- Closes the rear of a robot joint's motor and carries the rotor's rear bearing.
- Datum: motor axis; z = 0 at the motor housing's rear face, plus into the motor.
- Housing: bore Ø70, outside Ø79.4, three M2.5 threads on Ø75 at 90°, 210° and 330°.
- Bearing 15 × 24 × 5, from z −1.5 to 3.5, true to the housing's bore within 0.025. It floats; a wave spring 20.5 × 23.6, 0.5 thick when flat, pushes it forward with 40 N.
- Brake, 1 N m: face at z −3, three M2.5 screws on Ø44 at 30°, 150° and 270°.
- Motor leads pass at (28, 0) in a grommet for a Ø6 hole in a 1.5 panel, flanges Ø9.
- A heat bar brings 4 W to two M2.5 screws at (19.4, ±26), on the brake's side.
- Windings begin at z 2.5, outside Ø53.6.
- 3,000 a year.

The bearing must run true to the housing and the plate must spread heat, so I turn it from 6061 bar. The plate is 3 mm thick, as the brake's position asks. A spigot 1.5 mm high and Ø69.99 centres it in the housing. It also thickens the middle to 4.5 mm, which gives the M2.5 threads for brake and heat bar their full length; they go right through.

The bearing sits in a Ø24.01 bore, 5.5 mm long, inside a Ø29 boss. The fit is sliding because this bearing floats. Behind it a lip 0.5 mm thick, open to Ø20 and backed by the brake's face, takes the wave spring's 40 N. The bore goes down to z −2.5, so the spring works at 1 mm high. A lip 1 mm thick would leave it only 0.5 mm, its flat thickness: the spring would be pressed solid and the bearing couldn't float.

At the motor leads, 4.5 mm is too thick for the grommet. Ø9.5 counterbores from both sides leave a 1.5 mm web with a Ø6 hole, and the grommet's flanges lie sunk, clear of brake and windings.

The part in CadQuery (millimetres):

```python
"""Large end shield. z points into the motor, as in the brief, but the motor housing's rear face lies at z = -68.5 here."""

import cadquery as cq

PILOT = 0.01
REAR_BEARING = (15, 24, 5)
SHIELD = 3
SHIELD_SPIGOT = 1.5
SHIELD_HOLE = 2.7
BRAKE_PCD = 44
BRAKE_SCREW_ANGLE = 30
SHIELD_SCREW_ANGLE = 90
GROMMET_HOLE = 6
GROMMET_D = 9
GROMMET_T = 1.5
FET_X = 19.4
HEAT_Y = 26

barrel = 79.4
stator_d = 70
lead_r = 28
shield_z = -68.5
brake_z = shield_z - SHIELD
shield_pcd = (barrel + 0.6 + stator_d) / 2

# Radii and heights of the turned section
seat = (REAR_BEARING[1] + PILOT) / 2
boss_r = 29 / 2
spigot_r = (stator_d - PILOT) / 2
barrel_r = barrel / 2
lip_r = 20 / 2
inside = shield_z + SHIELD_SPIGOT
boss = brake_z + 6
lip = brake_z + 0.5  # the wave spring works at 1 mm high on the lip

end_shield_profile = [
    (seat, boss - 0.4), (seat + 0.4, boss),
    (boss_r - 0.3, boss), (boss_r, boss - 0.3),
    (boss_r, inside),
    (spigot_r - 0.3, inside), (spigot_r, inside - 0.3),
    (spigot_r, shield_z),
    (barrel_r, shield_z),
    (barrel_r, brake_z + 0.4), (barrel_r - 0.4, brake_z),
    (lip_r, brake_z),
    (lip_r, lip),
    (seat, lip),
]

shield = cq.Workplane("XZ").polyline(end_shield_profile).close().revolve(360, (0, 0, 0), (0, 1, 0))

brake_face = cq.Workplane("XY", origin=(0, 0, brake_z))
inside_face = cq.Workplane("XY", origin=(0, 0, inside))

# Shield screws
shield = (
    shield.copyWorkplane(brake_face)
    .polarArray(shield_pcd / 2, SHIELD_SCREW_ANGLE, 360, 3)
    .circle(SHIELD_HOLE / 2)
    .cutBlind(SHIELD)
)

# Brake screws
shield = (
    shield.copyWorkplane(brake_face)
    .polarArray(BRAKE_PCD / 2, BRAKE_SCREW_ANGLE, 360, 3)
    .circle(2.5 / 2)
    .cutBlind(SHIELD + SHIELD_SPIGOT)
)

# Grommet hole, with a seat on each side
shield = (
    shield.copyWorkplane(brake_face)
    .pushPoints([(lead_r, 0)])
    .circle(GROMMET_HOLE / 2)
    .cutBlind(SHIELD + SHIELD_SPIGOT)
)
shield = (
    shield.copyWorkplane(brake_face)
    .pushPoints([(lead_r, 0)])
    .circle((GROMMET_D + 0.5) / 2)
    .cutBlind(GROMMET_T)
)
shield = (
    shield.copyWorkplane(inside_face)
    .pushPoints([(lead_r, 0)])
    .circle((GROMMET_D + 0.5) / 2)
    .cutBlind(-GROMMET_T)
)

# Heat screws
shield = (
    shield.copyWorkplane(brake_face)
    .pushPoints([(FET_X, HEAT_Y), (FET_X, -HEAT_Y)])
    .circle(2.5 / 2)
    .cutBlind(SHIELD + SHIELD_SPIGOT)
)

result = shield
```
